- Body of a robot's wrist joint. Datum: where barrel and side-port axes cross; z toward the cap, x along the port.
- Reducer and bearing plate: 70 mm, ending at z = -8; eight M3 screws on a 64 mm circle.
- Output skirt: 73 mm, turning inside the open end up to z = -39.5. A rubber lip runs on the end face at z = -45.
- Stator: 50 mm, z = -2.5 to 5.5, bonded.
- Rear bearing plate: 48.8 mm pilot, seat at z = 12, three M3 posts on a 65 mm circle at 60°, 180° and 300°.
- Cap: plane through z = 27.5, rising 21° toward the port.
- Next link: seats at x = 44.5; 66 mm skirt, 12 deep; six radial M3 screws 8.6 from the seat; 2 mm dowel at radius 30.5, cap side.
- Two 3 mm cables pass from cap to port.
- Peak torque 28 N·m. Splash-proof, 90 mm diameter at most, 4,500 a year.

At 4,500 a year a permanent mould pays, so I gravity die cast it in A356 and powder coat it. The port is hollowed to 70 mm behind its 56 mm spigot bore to keep the walls even, and only a sand core can leave that room.

The barrel is 79 mm outside, which leaves 4.5 mm round the reducer. Toward the cap its cast wall is 3.5 mm. The port is 78 mm and blends in with a 10 mm radius.

Reducer, stator and rear plate must share one axis. Their seats step down from 70 to 50.05 to 48.8 mm, so one chucking bores all three from the open end. An 8 mm web takes the reducer's screws. Beyond it a sleeve holds the stator, tied to the barrel by three 9 mm ribs that also carry the posts' threads.

The port ends in a spigot 65.92 mm across and 11.5 long, with the threads and the dowel's hole. A 20 × 22 mm window through the barrel's wall lets the cables out.

CAD program (FreeCAD, mm):

```python
"""Small housing."""

import math
import FreeCAD as App
import Part
from FreeCAD import Vector

WRIST_DROP = 102  # J4 to J6
barrel_d = 79
port_d = 78
blend = 10  # fillet between port and barrel
mouth_z = -45  # the barrel's end at the seam ring
flange_z = -57.5  # the face that the next link seats on
rim_z = 27.5  # where the cap's slanted rim crosses the axis
rim_angle = 21
post_r = 32.5  # the cap's screws
post_angles = (60, 180, 300)
spigot_d = 66
spigot_bore = 56
play = 0.08  # off the spigots
skirt_d = 73
screw_m = 3  # skirt, reducer and output screws
skirt_screws = 6
skirt_screw_z = 8.6  # from the seating face, under the seam ring; the heads go in past the barrel's mouth
dowel_d = 2
disc = 4  # the output flange's floor
reducer_d = 70
reducer_l = 28.5
reducer_r = 32
reducer_screws = 8
reducer_start = 22.5  # keeps the screws clear of the posts' threads; in the small housing two of their holes cut into a rib's side
plate_t = 5  # adapter plate
web_t = 8  # the housing's wall that takes the reducer's screws
stator_d = 50
stator_z = -2.5
stack = 8
stator_rim = 1.6
sleeve_d = 57  # round the stator
seat_z = 12  # the brake carrier's seat
carrier_t = 4.5
window = (20, 22)  # cable way from the port: width, height
WALL = 3.5  # cast walls
STOCK = 1.5  # on cast faces that are machined
EDGE = 0.5
PLAY = 0.04  # round the dowel in the spigot, on the diameter
BOND = 0.1  # the stator's glue line takes half of this, on the diameter
SPIGOT_L, SKIRT_L = 11.5, 12
DOWEL_IN = 4
RIB = 9
POST_L = 40
POST_THREAD = 6.5
POST_ROOM = 8
MARK_D, MARK_DEPTH, MARK_IN = 2, 1, 2.5  # the zero marks on both sides of a joint; their distance from its edge

# the stack of a joint, from the output up
radius = barrel_d / 2
floor_z = flange_z + SKIRT_L
skirt_angles = [360 * (k + 0.5) / skirt_screws for k in range(skirt_screws)]
dowel_r = (spigot_d + spigot_bore) / 4
output_z = floor_z + disc
plate_z = output_z + reducer_l
web_z = plate_z + plate_t
gap_z = web_z + web_t
mouth_d = skirt_d + 1
shoulder_d = stator_d - 2 * stator_rim + 2
channel_r = (sleeve_d / 2 + radius - WALL) / 2  # the cables' way past the stator
port_x = WRIST_DROP + flange_z
PITCH = 0.5  # M3
X, Y, Z = Vector(1, 0, 0), Vector(0, 1, 0), Vector(0, 0, 1)


def tan(degrees):
    return math.tan(math.radians(degrees))


def chamfered(points):
    """A closed profile as plain corners; a third number on a corner is its chamfer."""
    out = []
    for k, p in enumerate(points):
        if len(p) == 2:
            out.append(tuple(p))
            continue
        for q in (points[k - 1], points[(k + 1) % len(points)]):
            f = p[2] / math.dist(p[:2], q[:2])
            out.append((p[0] + f * (q[0] - p[0]), p[1] + f * (q[1] - p[1])))
    return out


def round_piece(points):
    """A round piece about Z, from the (radius, z) corners of its half section."""
    corners = [Vector(r, 0, z) for r, z in chamfered(points)]
    return Part.Face(Part.makePolygon(corners + corners[:1])).revolve(Vector(), Z, 360)


def pos(x, y, z):
    return App.Placement(Vector(x, y, z), App.Rotation())


def rot(axis, angle):
    return App.Placement(Vector(), App.Rotation(axis, angle))


def placed(shape, place):
    return shape.transformed(place.toMatrix())


def around(r, angles, z=0):
    """Places on a circle, with z up and x outward."""
    return [rot(Z, a) * pos(r, 0, z) for a in angles]


def radial(r, angles, z):
    """Places on a cylinder, with z outward."""
    return [p * rot(Y, 90) for p in around(r, angles, z)]


def evenly(count, start=0):
    return [start + 360 * k / count for k in range(count)]


FLIP = rot(X, 180)


def blind_hole(d, depth):
    """A drilled hole with its point, running down from the origin."""
    return round_piece([(0, 0), (d / 2, 0), (d / 2, -depth), (0, -depth - 0.3 * d)])


def thread_hole(m, depth):
    """A blind thread, drilled three pitches deeper."""
    drill, bottom = m - PITCH, -depth - 3 * PITCH
    return round_piece([(0, 0), (m / 2, 0), (m / 2, -depth), (drill / 2, -depth), (drill / 2, bottom), (0, bottom - 0.3 * drill)])


# the port's frame: z along the port, x up
port = App.Placement(Vector(port_x, 0, 0), App.Rotation(Vector(1, 0, 1), 180))


def spigot_holes():
    length = (spigot_d - spigot_bore) / 2 + 3
    screw = Part.makeCylinder(screw_m / 2, length, Vector(0, 0, -length))
    holes = [placed(screw, p) for p in radial(spigot_d / 2 + 1, skirt_angles, skirt_screw_z)]
    holes.append(placed(blind_hole(dowel_d + PLAY, DOWEL_IN + 1), pos(dowel_r, 0, SPIGOT_L)))
    return holes


def zero_mark(r, angle, z):
    return radial(r + 0.2, [angle], z)[0]


def housing_marks():
    """On the barrel's back and the port's side, and one in the corner under the port, for J5."""
    slope = math.degrees(math.asin((radius + blend - port_x + MARK_IN) / blend))
    under = pos(radius + blend, 0, -port_d / 2 - blend) * rot(Y, 180 - slope) * pos(0, 0, 0.2 - blend)
    return [zero_mark(radius, 180, mouth_z + MARK_IN), port * zero_mark(port_d / 2, -90, -MARK_IN), under]


def barrel():
    return placed(Part.makeCylinder(radius, 2 * barrel_d, Vector(0, 0, -barrel_d)), rot(Z, 180))


def housing_skin():
    """The blended T, before its three ends are cut."""
    tee = barrel().fuse(placed(Part.makeCylinder(port_d / 2, barrel_d), rot(Y, 90)))
    return tee.makeFillet(blend, [e for e in tee.Edges if not isinstance(e.Curve, (Part.Circle, Part.Line))])


def housing_room(past=5):
    """The cores' room in the T: the barrel's, the port's and the cable way between them."""
    inside, bore, low, high = radius - WALL, shoulder_d / 2 - STOCK, mouth_z - STOCK - past, rim_z + radius * tan(rim_angle) + past
    front, seat = reducer_d / 2 - STOCK, seat_z + STOCK
    rib = Part.makeBox(radius - sleeve_d / 2, RIB, seat - web_z, Vector(0, -RIB / 2, 0))
    ribs = [placed(rib, p) for p in around(sleeve_d / 2 - 1, post_angles, web_z)]
    room = round_piece([(0, low), (front, low), (front, web_z - STOCK, STOCK), (bore, web_z - STOCK), (bore, seat), (sleeve_d / 2, seat),
                        (sleeve_d / 2, gap_z, 1.5), (inside, gap_z, 1.5), (inside, high), (0, high)]).cut(ribs)

    # the port is hollow up to the barrel's wall
    reach = SPIGOT_L + STOCK + past
    depth = 0.38 * radius
    neck = Part.makeCylinder(spigot_bore / 2, 2 * reach, Vector(0, 0, -reach))
    neck = neck.fuse(Part.makeCylinder(port_d / 2 - WALL - 0.5, depth, Vector(0, 0, -WALL - 1 - depth)))
    neck = placed(neck, port).cut(barrel())

    way = Part.makeBox(port_x + 2 - channel_r, window[0], window[1], Vector(channel_r, -window[0] / 2, gap_z + 0.5))
    way = way.makeFillet(5, [e for e in way.Edges if e.BoundBox.XLength > 1])
    return room, neck, way


def housing_bores():
    """Reducer seat, stator seat and the carrier's pilot, all bored from the output side."""
    stator, top = (stator_d + BOND / 2) / 2, stator_z + stack
    return [(mouth_d / 2 + EDGE, mouth_z), (mouth_d / 2, mouth_z + EDGE), (mouth_d / 2, output_z + 4), (reducer_d / 2, output_z + 6),
            (reducer_d / 2, web_z), (stator, web_z, EDGE), (stator, top), (shoulder_d / 2, top), (shoulder_d / 2, seat_z + 2 * STOCK)]


# the T between the mouth, the slanted rim and the port's face
far = barrel_d
ends = [Vector(-far, -far, mouth_z), Vector(port_x, -far, mouth_z),
        Vector(port_x, -far, rim_z + port_x * tan(rim_angle)), Vector(-far, -far, rim_z - far * tan(rim_angle))]
case = housing_skin().common(Part.Face(Part.makePolygon(ends + ends[:1])).extrude(Vector(0, 2 * far, 0)))

spigot_r = (spigot_d - play) / 2
case = case.fuse(placed(round_piece([(0, 0), (spigot_r, 0), (spigot_r, SPIGOT_L, EDGE), (0, SPIGOT_L)]), port))

for core in housing_room():
    case = case.cut(core)
bores = housing_bores()
case = case.cut(round_piece([(0, mouth_z), *bores, (0, bores[-1][1])]))
case = case.cut(Part.makeCylinder(radius - WALL - 0.3, 2 * STOCK, Vector(0, 0, seat_z)))

case = case.cut([placed(hole, port) for hole in spigot_holes()])
reducer_hole = thread_hole(screw_m, web_t + 1.5)
case = case.cut([placed(reducer_hole, p * FLIP) for p in around(reducer_r, evenly(reducer_screws, reducer_start), web_z)])
posts = around(post_r, post_angles, seat_z)
post_hole = thread_hole(3, POST_THREAD)
case = case.cut([placed(post_hole, p) for p in posts])
post_room = Part.makeCylinder(POST_ROOM / 2, POST_L + carrier_t)
case = case.cut([placed(post_room, p) for p in posts])
mark = blind_hole(MARK_D, MARK_DEPTH)
case = case.cut([placed(mark, p) for p in housing_marks()])

result = case.removeSplitter()
Part.show(result)
```
